- Bars one column of four plates in a freezer rack; lifted out by hand, it must go back and stay down without a spring or latch.
- Datum: the rack's top face, on the axis of the main hole.
- The top is 0.5 mm sheet with two 5 mm holes, 20 mm apart.
- Three 0.5 mm shelves have 5 mm holes on the main axis, upper faces 47.7, 93.9 and 140.1 mm down.
- The floor is 187.3 mm down. The lowest plate there may be only 14.4 mm high.
- Nothing may swing out over the rack's front, 5.5 mm from the axis.
- Headroom in the freezer: 37 mm above the top.
- A sliding plate knocks with 9 N, at worst on the free end.
- -80 to 121 °C, washed.
- 4,000 a year.

Weight alone can seat a plain bent wire, so the rod is one piece of 3 mm 304, cold drawn to 690 MPa at yield and shaped on a CNC wire bender.

The long leg is 185 mm. Seated, it ends 4.6 mm above the floor, low enough to stop a 14.4 mm plate. Below the last shelf it is a cantilever of 42 mm: 9 × 42 / 2.65 = 143 MPa, about a fifth of yield.

The head is 20 mm long and turns down into a 12.5 mm short leg. In the second hole, that leg keeps the head from swinging over the front. Lifted 10.2 mm, it clears the top and can stand on it, still within the headroom.

The bends have an inside radius of 3 mm, one wire diameter. They land on the rims of the 5 mm holes, which stops the rod. Both tips are chamfered 0.5 mm to find their holes.

The part in CadQuery (millimetres):

```python
"""Locking rod.

The origin is where the axes of the long leg and the head meet: seated, 2.3 mm above the rack's top face.
"""

import cadquery as cq

ROD_WIRE, WIRE_CHAMFER = 3, 0.5
ROD_LONG, ROD_HEAD, ROD_SHORT, ROD_BEND = 185, 20, 12.5, 4.5
diameter = ROD_WIRE
radius = ROD_BEND

path = (
    cq.Workplane("XZ")
    .moveTo(0, -ROD_LONG)
    .lineTo(0, -radius)
    .tangentArcPoint((-radius, 0), relative=False)
    .lineTo(-ROD_HEAD + radius, 0)
    .tangentArcPoint((-ROD_HEAD, -radius), relative=False)
    .lineTo(-ROD_HEAD, -ROD_SHORT)
)

wire = (
    cq.Workplane("XY", origin=(0, 0, -ROD_LONG))
    .circle(diameter / 2)
    .sweep(path)
    .faces("%PLANE")
    .edges()
    .chamfer(WIRE_CHAMFER)
)

result = wire
```
